- Purpose: carry a slipping brake wheel on a robot's motor shaft. When a pin stops the wheel, this part turns on inside it against 1.9 N m of friction.
- Datum: the outer face of the shaft bearing's inner ring, 25 to 28.8 mm diameter, on which it stands.
- Shaft: 25 mm, with a 2 x 2 x 6 key that stands 0.8 mm proud from 0.2 to 6.2 mm. The part must slide on by hand.
- A fixed bearing retainer with a 34 mm bore fills 0 to 1.5 mm and mustn't be touched.
- Stack to carry, from below: lining 0.8, wheel 1.5, lining 0.8, pressure plate 0.8 and a wave spring that gives 140 N at 1.0 mm height. Linings are 29.5 x 38 mm. The wheel's underside is at 4.5 mm.
- The pressure plate must turn with this part.
- A nut on the shaft closes the stack and clamps this part.
- 4,500 a year.

The nut's clamping force and the brake's shocks both pass through thin walls, so the hub is turned from 42CrMo4, with milled flats and a broached keyway.

It is a 29 mm sleeve, 8.6 mm high, with a 38 mm disc that backs the lower lining. The disc is 1.5 mm thick and its underside is at 2.2 mm, 0.7 mm clear of the retainer. From disc to top is 4.9 mm, exactly the stack with its spring at 1.0 mm. The nut comes to rest on the sleeve, so tightening it harder doesn't change the 140 N.

The 25.03 mm bore slides on. The keyway takes the torque, 1.9 / 0.0125 = 150 N, and leaves 1.0 mm of wall.

Two flats, 27.6 mm apart, drive the pressure plate. They stand at 90° to the keyway: in line with it, only 0.3 mm of wall would remain.

CAD program (FreeCAD, mm):

```python
"""Large brake hub. It stands on the bearing's inner ring at z = 41, the brief's 0, and z runs toward the nut."""

import FreeCAD as App
import Part
from FreeCAD import Vector
import math

SLIP = 0.015
LEAD_IN = 0.5
shaft_r, bearing_w = 12.5, 7
rear_z = 34
carrier_top = 43
friction_r = 19
KEY_WIDTH, KEY_HUB = 2, 1  # DIN 6885 A
FRICTION_T = 0.8
WHEEL_T = 1.5
PLATE_T = 0.8
SPRING_HEIGHT = 1
WHEEL_Z = 2.5  # above the carrier
HUB_FLATS_AT = 90  # from the keyway

rear_top = rear_z + bearing_w
brake_r = shaft_r + 2
plate_z = carrier_top + WHEEL_Z + WHEEL_T + FRICTION_T
spring_top = plate_z + PLATE_T + SPRING_HEIGHT
hub_flats, flats_z = 2 * brake_r - 1.4, plate_z - 0.6


def chamfered(corners):
    """Corners (r, z) or (r, z, chamfer) as plain points."""
    points = []
    for k, (r, z, *edge) in enumerate(corners):
        for r1, z1, *_ in (corners[k - 1], corners[(k + 1) % len(corners)]) if edge else ():
            share = edge[0] / math.hypot(r1 - r, z1 - z)
            points.append((r + (r1 - r) * share, z + (z1 - z) * share))
        points += [] if edge else [(r, z)]
    return points


def half_section(corners):
    """The profile of a turned piece, on the XZ plane."""
    points = [Vector(r, 0, z) for r, z in chamfered(corners)]
    return Part.Face(Part.makePolygon(points + points[:1]))


seat, bore = carrier_top + WHEEL_Z - FRICTION_T, shaft_r + SLIP
brake_hub_section = [
    (bore, rear_top, 0.3),
    (brake_r, rear_top, LEAD_IN),
    (brake_r, seat - 1.5),
    (friction_r, seat - 1.5),
    (friction_r, seat),
    (brake_r, seat),
    (brake_r, spring_top, 0.3),
    (bore, spring_top),
]

piece = half_section(brake_hub_section).revolve(Vector(0, 0, 0), Vector(0, 0, 1), 360)

flat = Part.makeBox(brake_r, 2 * brake_r, spring_top - flats_z, Vector(hub_flats / 2, -brake_r, flats_z))
for angle in (HUB_FLATS_AT, HUB_FLATS_AT + 180):
    piece = piece.cut(flat.rotated(Vector(0, 0, 0), Vector(0, 0, 1), angle))

keyway = Part.makeBox(shaft_r + KEY_HUB, KEY_WIDTH, spring_top - rear_top, Vector(0, -KEY_WIDTH / 2, rear_top))
piece = piece.cut(keyway)

result = piece.removeSplitter()
Part.show(result)
```
